On a subsea winch, a sprung lever presses a roller against the tether with about 1.5 kN. Its pivot is the datum. The roller's axis is 80 mm above, fixed by an M12 screw. A spring pushes sideways with 770 N, 160 mm below, and is centred by the head of an M16 screw in the lever. An M10 stop screw passes the lever 60 mm below the pivot and must let the roller move 4 mm either way. The pivot turns in two pressed-in bushes, 32 mm across and 20 mm long, with 2.8 mm flanges. The tether's plane lies beside the lever: the pivot pin's head bears 34 mm from it, and a bracket stands at 85 mm. Twelve a year, in sea water.

The roller overhangs, so the lever must resist tilting as well as bending. I make it 45 mm thick, which nearly fills the room beside the bracket and sets the two bushes' middles 25 mm apart. It then lies from 37 to 82 mm from the tether's plane.

At twelve a year, a bar sawn from 50 mm square S355 needs no profile cutting, only milling to a thickness of 45 mm, +0/-0.2. Rolled faces won't do there: with both flanges the lever takes 50.6 of the 51 mm between the pin's head and the bracket, and rolled bar can be 1 mm out, which would jam it. The bar is 290 mm long and runs 25 mm past the roller's axis and the spring's. At the pivot, 1,540 N x 80 mm = 123 N·m bends the bored section with only 9 MPa.

The bushes' 32 mm seat is bored on the mill in one pass. The stop's hole is 16 mm, so an M10 screw leaves 3 mm either way, which is 4 mm at the roller. An M16 thread in the side takes the spring's screw. The arm is painted, but the bore, the stop's hole, the thread, and the faces under the bushes' flanges and round the roller's hole are masked: 0.2 mm of paint under each flange would take up all 0.4 mm of end play, and as much in the stop's hole would leave the roller only 2.8 x 80 / 60 = 3.7 mm either way. That hole is greased instead.

The part in FreeCAD (millimetres):

```python
"""Roller arm. About its pivot: the pinch roller rides on its upper end, and the spring pushes on its lower one.

y points up; z runs along the pivot toward the bracket, from the face nearer the tether.
"""

import FreeCAD as App
import Part
from FreeCAD import Vector

X = Vector(1, 0, 0)
Z = Vector(0, 0, 1)
PITCH = {3: 0.5, 5: 0.8, 6: 1, 8: 1.25, 10: 1.5, 12: 1.75, 16: 2, 20: 2.5}  # ISO 261 coarse
CLEAR = {3: 3.4, 5: 5.5, 6: 6.6, 8: 9, 10: 11, 12: 13.5, 16: 17.5, 20: 22}  # ISO 273 medium


def tapped(point, along, d, depth):
    """A blind tapped hole, with its tap drill running two pitches deeper."""
    thread = Part.makeCylinder(d / 2, depth, point, along)
    core = Part.makeCylinder((d - PITCH[d]) / 2, depth + 2 * PITCH[d], point, along)
    return thread.fuse(core)


BUSH_D = 32
LEVER_W = 50
LEVER_T = 45
LEVER_UP = 80
LEVER_DOWN = 160
LEVER_STOP = 60
LEVER_STOP_D = 16

LEVER_ENDS = (-LEVER_DOWN - LEVER_W / 2, LEVER_UP + LEVER_W / 2)
LEVER_HOLES = [
    Part.makeCylinder(d / 2, LEVER_T, Vector(0, y, LEVER_T), -Z)
    for y, d in ((LEVER_UP, CLEAR[12]), (-LEVER_STOP, LEVER_STOP_D))
] + [tapped(Vector(-LEVER_W / 2, -LEVER_DOWN, LEVER_T / 2), X, 16, 29)]

arm = Part.makeBox(LEVER_W, LEVER_ENDS[1] - LEVER_ENDS[0], LEVER_T, Vector(-LEVER_W / 2, LEVER_ENDS[0], 0))
arm = arm.cut(Part.makeCylinder(BUSH_D / 2, LEVER_T))
for hole in LEVER_HOLES:
    arm = arm.cut(hole)

result = arm.removeSplitter()
Part.show(result)
```
